Job: one cheek of a swing arm that carries the rear road wheel of a small tracked vehicle. Two identical cheeks stand 47 mm apart and tie three things together.

With the pivot axis as datum, x to the rear and z up:
- pivot tube, aluminium, 26 mm outside, at 0, 0
- wheel hub, aluminium, 40 mm outside, at 80, −42
- shock absorber pin, held by an M8 screw from outside, at 77, 74

The shock pushes along a line that passes 105 mm from the pivot. The arm swings 8° down and 22° up between frame plates 66 mm apart, so each cheek has 9.5 mm of room in width. When the vehicle drops off a sill, each cheek takes 1.1 kN upward at the hub. Mud, water and disinfectant get everywhere. Hub and pivot must stay parallel for life. Quantity is 240 a year.

The wheel pushes up on one corner and the shock pushes back on another, so the cheek is a bell crank. A flat triangular plate does this with the least work: laser cut from 4 mm 5052-H32, which welds to the aluminium hub and tube. At 4 mm it leaves 5.5 mm to the frame plate.

The outline is a taut line round three circles of 20, 26 and 15 mm radius at pivot, hub and shock. The 26.2 and 40.2 mm holes let the tubes pass through for welding all round, and an 8.4 mm hole takes the M8 screw.

A 13 mm wide slot lightens the middle. Beside it, the leg between hub and shock is still 25 mm wide. With the arm fully up, the moment of 1.1 kN × 90 mm = 99 N m, over about 69 mm between the two legs, puts 1.4 kN into it. That is 14 MPa, low enough for metal softened by welding.

The part in OpenSCAD (millimetres):

```openscad
// Rear arm. The pivot axis is the origin; x runs to the rear, y is up (the brief's z), and the thickness runs along z.

$fn = 96;

CLEARANCE_8 = 8.4;
WELD_GAP = 0.2;  // play of a tube in the plate that it is welded into
REAR = [228, 68];
HUB_D = 40;
PLATE_T = 4;
PIVOT = [148, 110];
EYE = [225, 184];
ARM_PIVOT_R = 20;
ARM_HUB_R = 26;
ARM_EYE_R = 15;
PIVOT_TUBE_D = 26;

eps = 0.1;

// Centres about the pivot
pivot = [0, 0];
hub = REAR - PIVOT;
eye = EYE - PIVOT;

module hole(centre, d) {
    translate([centre.x, centre.y, -eps])
        cylinder(d = d, h = PLATE_T + 2 * eps);
}

module slot(a, b, width) {
    hull() {
        hole(a, width);
        hole(b, width);
    }
}

// What a taut band encloses round the pivot, hub and shock eye
module outline() {
    hull() {
        translate(pivot) circle(ARM_PIVOT_R);
        translate(hub) circle(ARM_HUB_R);
        translate(eye) circle(ARM_EYE_R);
    }
}

difference() {
    linear_extrude(PLATE_T) outline();
    slot([32, -6], [68, 6], 13);
    hole(pivot, PIVOT_TUBE_D + WELD_GAP);
    hole(hub, HUB_D + WELD_GAP);
    hole(eye, CLEARANCE_8);
}
```
